- End cap that keeps a swinging handle in its eyes. Two per handle, 400 a year.
- It goes on last, after the eye has been threaded over the handle's end.
- Datum: the handle's axis, at the eye's inner face.
- Handle end: 5.3 mm round, cast brass, projecting 2.9 mm from the eye.
- Eye: bore 5.7 mm. The cap must leave it free to turn.
- Below: a brass-covered ridge, 5.1 mm from the axis. The cap swings over it and must not scrape.
- Toward the middle, 22 mm is free to the midpoint between the two eyes.
- Load: up to 200 N along the axis, if the box is held on its end.
- In full view, and touched by the fingers.

The ridge sets the diameter: 9 mm leaves 0.6 mm below and still overlaps the eye's bore by 1.65 mm all round, with everything on the axis. The handle can lie 0.2 mm low in its eye, and the cap 0.1 mm off centre on the handle, which still leaves 0.3 mm below and an overlap of 1.35 mm.

A socket 5.5 mm across and 2.5 mm deep takes the handle's end, with 0.1 mm all round for solder. Seated, the cap stands 0.4 mm off the eye. If one cap takes the whole 200 N, the solder sees 200 / (π × 5.3 × 2.5) = 4.8 MPa in shear. A thread would be more work and could come loose as the handle swings; a cross pin would be more work and would show.

From a 1 mm rim, the outside curves in to a blunt 1 mm tip, 6 mm long in all, so it looks like a flower bud and doesn't prick. The piece is round throughout, so it is turned from C360 brass bar, which cuts cleanly and solders well.

The model, in CadQuery:

```python
"""Bud. The origin is on the handle's axis at the cap's open end, 0.4 mm from the eye's inner face; +Z points away from the eye, to the tip."""

import cadquery as cq

BUD_D, BUD_L, BUD_RIM, BUD_TIP, BUD_BOW = 9, 6, 1, 1, 0.5
SOCKET_D, SOCKET_L = 5.5, 2.5  # the buds are soldered on once the eyes are threaded

r, socket = BUD_D / 2, SOCKET_D / 2

result = (
    cq.Workplane("XZ")
    .moveTo(0, BUD_L)
    .lineTo(BUD_TIP / 2, BUD_L)
    .sagittaArc((r, BUD_RIM), BUD_BOW)
    .lineTo(r, 0)
    .lineTo(socket, 0)
    .lineTo(socket, SOCKET_L)
    .lineTo(0, SOCKET_L)
    .close()
    .revolve(360, (0, 0, 0), (0, 1, 0))
)
```
